- Links the pitch lever at a robot's elbow to the wrist and keeps the two parallel.
- Pivots: parallel axes, 1,827.4 mm apart.
- At each end it enters a fork with a 140 mm gap.
- Each pivot has two taper roller bearings, 80 × 140 × 28.25 mm, put in from the two sides. A 100 × 140 × 13 mm lip seal lies outside each.
- Load: up to 83 kN of pull, and the same in push as a fault case.
- The rod rides high on the arm, so each kilogram costs payload.
- Longest machine table: 2,440 mm.
- 40 a year, for a dusty hall.

Two bored eyes on a long shank suit a single casting in ductile iron. It is about 2,023 mm overall, so the table takes both eyes at once: their seats on one side are bored in one set-up, then the casting is turned over for those on the other.

**Eyes.** 130 mm wide, which leaves 5 mm to each side of the fork, and 196 mm across, with 28 mm of metal round the bearings. Each side has a 140 mm seat 43.25 mm deep for bearing and seal. The wall left between the seats backs both outer rings.

**Shank.** 54 × 72 mm. Less a 9 mm clamping hole, at least 45 × 72 mm remains, and 83 kN gives 26 MPa. In push it would buckle only at about 470 kN. It flares gently into the eyes.

**Clamping.** Flat pads beside each eye and four through holes hold the slim casting still while the seats are cut.

The part in build123d (millimetres):

```python
"""Wrist rod."""

import math
from collections import namedtuple
from functools import cache
from build123d import *

FOREARM, FOREARM_UP = 1800, 315  # elbow to wrist pivot
WRIST_ROD = math.hypot(FOREARM, FOREARM_UP)
STOCK = 4  # on cast faces and bores that are machined
PRESS = 0.03  # interference of a bearing ring or pin in its seat
TOOLING = 9  # through holes by which a casting is screwed to the table
Bolts = namedtuple("Bolts", "pcd count size")
Pivot = namedtuple("Pivot", "cap bolts pilot bore od width seal")
LINK_PIVOT = Pivot(180, Bolts(154, 8, 10), 100, 80, 140, 28.25, 13)  # ISO 355 bearing 30216
EYE = 65
EYE_R = 98


def on(point, normal, along=(1, 0, 0)):
    """A place on a face, its z pointing out of the metal."""
    return Plane(point, along, normal).location


def side(y, x=0, z=0):
    return on((x, y, z), (0, math.copysign(1, y), 0))


def lifted(places, dz):
    return [at * Pos(0, 0, dz) for at in places]


UNDER_Z = (Align.CENTER, Align.CENTER, Align.MAX)
CUT = Mode.SUBTRACT


def outline(points):
    """A polygon through (u, v) or (u, v, corner radius)."""
    with BuildSketch() as sketch:
        Polygon(*[p[:2] for p in points], align=None)
        for u, v, r in (p for p in points if len(p) == 3):
            fillet(sketch.vertices().sort_by_distance((u, v, 0))[0], r)
    return sketch.sketch


def slab(profile, y0, y1, edge=0):
    """An outline in x and z, from y0 to y1, its rims rounded."""
    with BuildPart() as body:
        extrude(Plane.XZ.offset(-y0) * outline(profile), y1 - y0, dir=(0, 1, 0))
        if edge:
            flats = body.faces().filter_by(Axis.Y)
            fillet([e for f in flats for e in f.edges()], edge)
    return body.part


def drum(at, radius, length, edge=0):
    """A round boss or core that runs back from the face at."""
    with BuildPart() as body:
        with Locations(at):
            Cylinder(radius, length, align=UNDER_Z)
        if edge:
            fillet(body.edges().filter_by(GeomType.CIRCLE), edge)
    return body.part


def pad(at, w, h, length, corner, edge=0):
    """An oblong boss or core that runs back from the face at."""
    with BuildPart() as body:
        with BuildSketch(Plane(at)):
            RectangleRounded(w, h, corner)
        extrude(amount=-length)
        if edge:
            fillet([e for f in body.faces().filter_by(Plane(at)) for e in f.edges()], edge)
    return body.part


def spun(profile):
    """A body of revolution about z through (radius, z) or (radius, z, corner radius)."""
    with BuildPart() as body:
        revolve(Plane.XZ * outline(profile), Axis.Z)
    return body.part


Seat = namedtuple("Seat", "name at d depth core lead island", defaults=(0, 0, False))  # round; core: what is open already, or stays if island
Flat = namedtuple("Flat", "name at w h depth corner cored", defaults=(10, False))  # cored: only its walls have stock
Drill = namedtuple("Drill", "name at d depth tap thread pitch ream", defaults=(0, 0, 0, False))
Bore = namedtuple("Bore", "name at d depth")  # drilled and ground in line
Spot = namedtuple("Spot", "name at d depth")  # a screw's seat, sunk by a flat-bottomed drill


def faced(name, at, d, core=0, stock=STOCK, island=False):
    return Seat(name, lifted(at, stock + 0.5), d, stock + 0.5, core, 0, island)


def tooling(at, depth):
    return Drill("tooling holes", at, TOOLING, depth)


def cutter(cut):
    """The metal that one feature takes away."""
    if isinstance(cut, Flat):
        return pad(Location(), cut.w, cut.h, cut.depth, cut.corner)
    r, z = cut.d / 2, -cut.depth
    if isinstance(cut, Seat):
        inner = cut.core / 2 if cut.island else 0
        mouth = [(r + cut.lead, 0), (r, -cut.lead)] if cut.lead else [(r, 0)]
        return spun([(inner, 0), *mouth, (r, z), (inner, z)])
    if isinstance(cut, (Bore, Spot)):
        return spun([(0, 0), (r, 0), (r, z), (0, z)])
    mouth = [(cut.tap / 2, 0), (cut.tap / 2, -cut.thread), (r, -cut.thread)] if cut.tap else [(r, 0)]
    return spun([(0, 0), *mouth, (r, z), (0, z - 0.3 * cut.d)])


def machine(cuts):
    """Takes the features out of the piece that is being built."""
    tools = [(cutter(cut), cut.at) for cut in cuts]
    add([at * tool for tool, places in tools for at in places], mode=CUT)


def seat_depth(pivot):
    return pivot.seal + 2 + pivot.width


def eye_cuts(faces, pivot=LINK_PIVOT, boss=EYE_R):
    """An eye's face, and the N7 seat of its bearing and seal."""
    return [faced("eye face", faces, 2 * boss + 4, pivot.od - 20), Seat("bearing seat", faces, pivot.od - PRESS, seat_depth(pivot), pivot.od - 14, 1)]


def both(y, x=0, z=0, middle=0):
    return [Pos(0, middle) * side(way * y, x, z) for way in (-1, 1)]


def rod_cuts(length):
    return [*eye_cuts(both(EYE) + both(EYE, z=length)), tooling([side(80, z=z) for z in (150, 260, length - 260, length - 150)], 160)]


def rod_eyes(length):
    for z in (0, length):
        add(drum(side(EYE + STOCK, z=z), EYE_R, 2 * (EYE + STOCK), 6))
        add(drum(side(80, z=z), LINK_PIVOT.od / 2 - 7, 160), mode=CUT)


@cache
def wrist_rod_casting():
    with BuildPart() as part:
        half = [(92, 20), (27, 250, 700), (27, WRIST_ROD - 250, 700), (92, WRIST_ROD - 20)]
        add(slab(half + [(-x, *rest) for x, *rest in half[::-1]], -36, 36, 8))
        add([pad(side(40, z=z), 56, 95, 80, 12, 3) for z in (135, WRIST_ROD - 135)])  # clamping pads
        rod_eyes(WRIST_ROD)
    return part.part


@cache
def make_wrist_rod():
    with BuildPart() as part:
        add(wrist_rod_casting())
        machine(rod_cuts(WRIST_ROD))
    return part.part


result = make_wrist_rod()
```
